- Closes the X-shaped body of a toy quadcopter over its flight board and wiring. It takes no flight load.
- Datum: body centre, on the seam, z up; arms on the diagonals.
- Lower shell's outline: 45.5 mm from the centre between arms; half width 22.7, 16 and 12.8 mm at 45.6, 68.4 and 91 mm along each arm.
- Its locating tabs stand 1.2 mm over the seam at 54 and 83 mm along each arm, with outer faces 1.2 mm inside the outline.
- It has eight wells for 1.7 x 6 screws driven from below, 93.5 mm along the arms and 8.7 mm to each side. Heads seat at z = -2; above them are 3.8 mm sockets, 0.8 mm deep.
- A separate cover begins 98.6 mm along each arm.
- The rear slide switch (face at y = 43.2, top at z = 1.2) must be held down.
- Wires reach z = 21.5 near the centre.
- 30,000 a year, for indoor and garden use.

This is a lid, so it should weigh little and survive a tumble. I mould it in PP with a 0.8 mm skin. The crown rises to 25.2 mm and clears the highest wires, and at the seam the skin clears the locating tabs by about 0.4 mm.

Eight bosses run down from the skin and end in 3.5 mm spigots that enter the lower shell's sockets by 0.8 mm, so they also line up the arm ends. The 1.35 mm pilots run to z = 4.6. A screw tip stops at 4.0, with 4.8 mm of its length in the boss.

The four end faces stop at 98.4 mm, 0.2 mm short of the covers, and lean 1° for draft. A 0.7 mm rib comes down from the rear of the crown to the switch. The skin leans in from the seam, and the 32 slots are cut straight up, so the tool opens without slides.

CAD program (CadQuery, mm):

```python
"""Upper shell."""

import math
import cadquery as cq

ARMS = (-45, -135, 135, 45)  # front left, front right, rear right, rear left; the camera looks to -y
ROTOR_R = 134
DRAFT = 1
LEAST_DRAFT = 0.6
PLAY = 0.1  # between mouldings that lie in each other
WALL = 0.8
WAIST = 32.2  # where two arms meet, along and across each
POD_R = 19
POD_TOP = 7
BELLY_Z = -17.3
RIM = ((WAIST, WAIST), (45.6, 22.7), (68.4, 16), (91, 12.8), (107, 12.1), (114, 12.6), (120, 15), (127, 18), (ROTOR_R, POD_R))  # x, half width
CROWN = ((0, 25.2), (23, 24), (44, 20.4), (65, 15.5), (85, 11.2), (108, 7.9), (125, POD_TOP), (140, POD_TOP))  # radius, height
FULLNESS = 2  # of the sections of the arm above the seam; 2 is an ellipse
RIM_LEAN = 0.06  # leans the skin in from the seam, for draft
FAN_LENGTH = 60  # over which the sections swing from the mitre between two arms to square across one
SECTION_STEP = 3.2
COVER_X = 98.5  # joint between upper shell and pod cover
SCREW_PILOT = 1.35
SCREW_BOSS = 3.6
SCREW_L = 6
TIP_ROOM = 0.6  # under a screw's tip
BODY_VENTS = ((64.3, 9.9, 15.6), (68.6, 10.1, 14.9), (72.9, 10.6, 14.1), (77.1, 11.2, 13.5))  # x, from y, to y
BODY_VENT_W = 2.2
ARM_SCREW_X, ARM_SCREW_Y, ARM_SCREW_Z = 93.5, 8.7, -2
SPIGOT = 0.8  # of the upper shell's bosses in the lower shell's
RIB = 0.7
SWITCH_W = 4.4
SWITCH_H = 4.5
SWITCH_Y, SWITCH_Z = 43.2, -1  # middle of its face


def tan(degrees):
    return math.tan(math.radians(degrees))


def both(x, y):
    return [(x, y), (x, -y)]


def pin(d, root, tip, slope=DRAFT):
    """A round boss, or the hole that a core pin leaves: d across at the height tip, and wider by its draft toward root."""
    height, base = abs(tip - root), cq.Vector(0, 0, min(root, tip))
    if slope:
        radii = (d / 2 + height * tan(slope), d / 2)[:: 1 if root < tip else -1]
        body = cq.Solid.makeCone(*radii, height, base)
    else:
        body = cq.Solid.makeCylinder(d / 2, height, base)
    return body.rotate(cq.Vector(0, 0, 0), cq.Vector(0, 0, 1), 37)


def pad(length, width, root, tip, y, slope=DRAFT):
    """A rib that hangs from root: length x width at the height tip, and wider by its draft toward root."""
    grow = (root - tip) * tan(slope)
    return (
        cq.Workplane(cq.Plane((0, y, root), (1, 0, 0), (0, 0, -1)))
        .rect(length + 2 * grow, width + 2 * grow)
        .extrude(root - tip, taper=slope)
    )


def sampled(points, start=0, end=0):
    """The smooth curve through points, with these slopes at its ends."""
    line = cq.Edge.makeSpline([cq.Vector(*p) for p in points], [cq.Vector(1, s).normalized() for s in (start, end)])
    return [(p.x, p.y) for p in line.positions([k / 400 for k in range(401)])]


RIM_LINE = sampled(RIM, -1)
CROWN_LINE = sampled(CROWN)


def along(line, x):
    """The height of a sampled curve at x."""
    k = next((k for k in range(1, len(line)) if line[k][0] >= x), len(line) - 1)
    (x0, y0), (x1, y1) = line[k - 1], line[k]
    return y0 + (y1 - y0) * (x - x0) / (x1 - x0)


def rim(x, inset=0):
    """The point of the seam's outline at x along an arm, moved in square to it."""
    slope = -1 if x == WAIST else along(RIM_LINE, x + 0.5) - along(RIM_LINE, x - 0.5)
    return cq.Vector(x, along(RIM_LINE, x)) + cq.Vector(slope, -1).normalized() * inset


def skin_section(x, inset):
    """Half a section of the body from the arm's spine to the rim at x, above the seam."""
    spine = cq.Vector(x - WAIST * max(1 - (x - WAIST) / FAN_LENGTH, 0) ** 2, 0)
    edge = rim(x, inset)
    points = []
    for k in range(13):
        t = math.sin(k * math.pi / 24)
        p = spine + (edge - spine) * t
        r = p.Length
        across = min(p.x * p.y / (edge.x * edge.y), 1)
        height = along(CROWN_LINE, r) - inset * math.hypot(1, along(CROWN_LINE, r + 0.5) - along(CROWN_LINE, r - 0.5))
        rise = (math.sqrt(1 - across**FULLNESS + RIM_LEAN**2) - RIM_LEAN) / (math.hypot(1, RIM_LEAN) - RIM_LEAN)
        points.append(cq.Vector(p.x, p.y, height * rise * (k < 12)))
    return cq.Wire.assembleEdges(
        [
            cq.Edge.makeSpline(points, parameters=[float(k) for k in range(13)]),
            cq.Edge.makeLine(points[-1], spine),
            cq.Edge.makeLine(spine, points[0]),
        ]
    )


def sewn(halves):
    """One solid from solids that stand face to face."""
    faces = [(face, face.Center()) for solid in halves for face in solid.Faces()]
    outside = [face for face, at in faces if sum((at - other).Length < 0.01 for _, other in faces) == 1]
    return cq.Solid.makeSolid(cq.Shell.makeShell(outside)).fix().clean()


def turned(parts):
    """The parts of one arm along x, on all four arms."""
    return [part.rotate(cq.Vector(0, 0, 0), cq.Vector(0, 0, 1), angle) for part in parts for angle in ARMS]


def skin(inset, end):
    """The solid under the skin, or under a surface inset from it, with all four arms as far as end."""
    count = round((end - WAIST) / SECTION_STEP)
    sections = [skin_section(WAIST + (end - WAIST) * k / count if k < count else end, inset) for k in range(count + 1)]
    half = cq.Solid.makeLoft(sections)
    return cq.Workplane(obj=sewn(turned([half, half.mirror("XZ")])))


def on_arms(*parts):
    return cq.Compound.makeCompound(turned(parts))


def at_screws(part):
    return on_arms(*[part.translate(cq.Vector(x, y, 0)) for x, y in both(ARM_SCREW_X, ARM_SCREW_Y)])


def vents(rows, width):
    slots = cq.Workplane("XY", origin=(0, 0, WALL))
    for x, y0, y1 in rows:
        slots = slots.pushPoints(both(x, (y0 + y1) / 2)).rect(width, y1 - y0)
    return slots.extrude(CROWN[0][1]).edges("|Z").fillet(width / 4)


def beyond_joint():
    """All that lies outboard of the joint between upper shell and pod cover; its face leans for draft."""
    return (
        cq.Workplane("XY")
        .box(POD_R, 2 * POD_R, 2 * POD_R, centered=(False, True, True))
        .rotate((0, 0, 0), (0, 1, 0), -DRAFT)
        .translate((COVER_X - PLAY, 0, 0))
    )


bosses = at_screws(pin(SCREW_BOSS, -BELLY_Z, -SPIGOT))
room = (
    skin(WALL, COVER_X + 3)
    .cut(bosses)
    .cut(pad(RIB, 2 * SWITCH_H, CROWN[0][1], SWITCH_Z + SWITCH_W / 2, SWITCH_Y, LEAST_DRAFT))  # holds the switch down
)
shell = (
    skin(0, COVER_X + 2)
    .cut(room)
    .cut(on_arms(beyond_joint().val()))
    .cut(on_arms(*vents(BODY_VENTS, BODY_VENT_W).solids().vals()))
    .union(at_screws(pin(SCREW_BOSS - PLAY, PLAY, -SPIGOT)))
    .cut(at_screws(pin(SCREW_PILOT, -SPIGOT, ARM_SCREW_Z + SCREW_L + TIP_ROOM, 0)))
)

result = shell
```
